A powered leg exerciser has a hinge on each side of the child's knee. This part is the calf half, the same piece on left and right.

Datum: the hinge axis, and the plane of the side tubes; "out" is away from the leg.

- Calf tube: 16 mm, square to the hinge axis, ending 29 mm from it.
- Thigh half: a 34 mm disc on the inner side, its face 0.6 mm inside the plane. Its own 18 mm socket lies in the plane, 23 to 44 mm from the axis. It swings from −5 to 127 degrees.
- Hinge pin: 12 mm, in two flanged bushes, 14 mm outside, with 20 x 1 mm flanges. They need 12.4 mm over the flanges.
- A 4 mm hardened dowel, 12.5 mm from the axis, runs in the thigh half's groove and ends the travel. Stop torque: 21 N m.
- Outside: a 34 mm cap, two M2.5 screws 25 mm apart. On one side it covers the knee's angle sensor.
- Disinfectant, knocks. 1,200 a year.

The part is a disc beside the tubes' plane with a round socket in that plane. Milling that from solid wastes metal, so it is investment cast in A356 and only the working surfaces are cut.

The disc is faced to 10.4 mm, which with two 1 mm flanges makes the required 12.4 mm. It starts 0.6 mm out from the plane. Around the axis the inner side is cleared to a 23 mm radius, so the 34 mm thigh disc turns freely, and at 127 degrees the thigh half's socket still clears this one by about 1 mm.

The socket is 21 mm in diameter and takes 15 mm of tube. A 3 mm cross hole pins the joint. About 1 mm of metal remains behind the drill's point.

At 21 N m the stop dowel carries 21 / 0.0125 = 1.7 kN, so its hole is reamed for a press fit. There are two such holes, mirrored: a left knee uses one and a right knee the other, so one casting serves both. An open hole lets disinfectant through the disc and in under the cap, on one side beside the angle sensor, so the unused one is closed before assembly with a 4 x 8 mm dowel, pressed in 1.2 mm below both faces.

CAD program (CadQuery, mm):

```python
"""Knee eye."""

from math import cos, radians, sin
import cadquery as cq

DOWEL_FIT = 0.03  # holes for pressed dowels are reamed this much under size
OUTER_D = 16
KNEE_D, KNEE_T, KNEE_GAP, KNEE_RELIEF, KNEE_SEAT, KNEE_SPRING_PIN, KNEE_SOCKET_END, EYE_SOCKET_D = 34, 10.4, 0.6, 23, 29, 36, 44, 21
KNEE_BUSH_D = 14
KNEE_STOP_D = 4
KNEE_STOP_R = 12.5
KNEE_RANGE = (-5, 127)
CAP_SCREW_R = 12.5
CAP_THREAD = 6
TAP_DRILL = {2.5: 2.05, 3: 2.5, 4: 3.3, 5: 4.2, 6: 5.0, 8: 6.8}
PITCH = {2.5: 0.45, 3: 0.5, 4: 0.7, 5: 0.8, 6: 1.0, 8: 1.25}


def polar(origin, length, slope):
    return origin[0] + length * cos(radians(slope)), origin[1] + length * sin(radians(slope))


def turned(profile):
    """The solid of a half section of points (radius, z)."""
    return cq.Workplane("XZ").polyline(profile).close().revolve(360, (0, 0, 0), (0, 1, 0))


def drilled(d, depth):
    """The room of a drilled hole that goes down from z = 0, with the drill's point."""
    return turned([(0, 1), (d / 2, 1), (d / 2, -depth), (0, -depth - 0.3 * d)])


def tapped(size, depth):
    """The room of a blind tapped hole: the thread, and the tap drill three pitches deeper."""
    r, core, end = size / 2, TAP_DRILL[size] / 2, depth + 3 * PITCH[size]
    return turned([(0, 0.5), (r, 0.5), (r, -depth), (core, -depth), (core, -end), (0, -end - 0.6 * core)])


def cross_holes(points, d):
    return cq.Workplane("XZ").pushPoints(points).circle(d / 2).extrude(15, both=True)


def knee_half(socket_d):
    """A knee disc on the +y side of the tubes' plane, with its socket running toward -x."""
    socket = (
        cq.Workplane("YZ", origin=(-KNEE_SOCKET_END, 0, 0))
        .circle(socket_d / 2)
        .extrude(KNEE_SOCKET_END - 10)
        .edges("%CIRCLE")
        .chamfer(1)
    )
    inner_face = cq.Workplane("XZ", origin=(0, KNEE_GAP, 0))
    relief = inner_face.circle(KNEE_RELIEF).extrude(20)
    disc = inner_face.circle(KNEE_D / 2).extrude(-KNEE_T)
    return socket.cut(relief).union(disc)


KNEE_FACE = KNEE_GAP + KNEE_T
KNEE_STOPS = [polar((0, 0), KNEE_STOP_R, side * (180 - sum(KNEE_RANGE) / 2)) for side in (-1, 1)]  # one hole for the left knee, one for the right; a 4 x 8 dowel plugs the unused one

tube_room = (
    drilled(OUTER_D + 0.1, KNEE_SOCKET_END - KNEE_SEAT)
    .rotate((0, 0, 0), (0, 1, 0), -90)
    .translate((-KNEE_SOCKET_END, 0, 0))
)
cap_thread = tapped(2.5, CAP_THREAD).rotate((0, 0, 0), (1, 0, 0), -90)

result = (
    knee_half(EYE_SOCKET_D)
    .cut(tube_room)
    .cut(cross_holes([(-KNEE_SPRING_PIN, 0)], 3))
    .cut(cross_holes([(0, 0)], KNEE_BUSH_D))
    .cut(cross_holes(KNEE_STOPS, KNEE_STOP_D - DOWEL_FIT))
    .cut(cap_thread.translate((-CAP_SCREW_R, KNEE_FACE, 0)))
    .cut(cap_thread.translate((CAP_SCREW_R, KNEE_FACE, 0)))
)
```
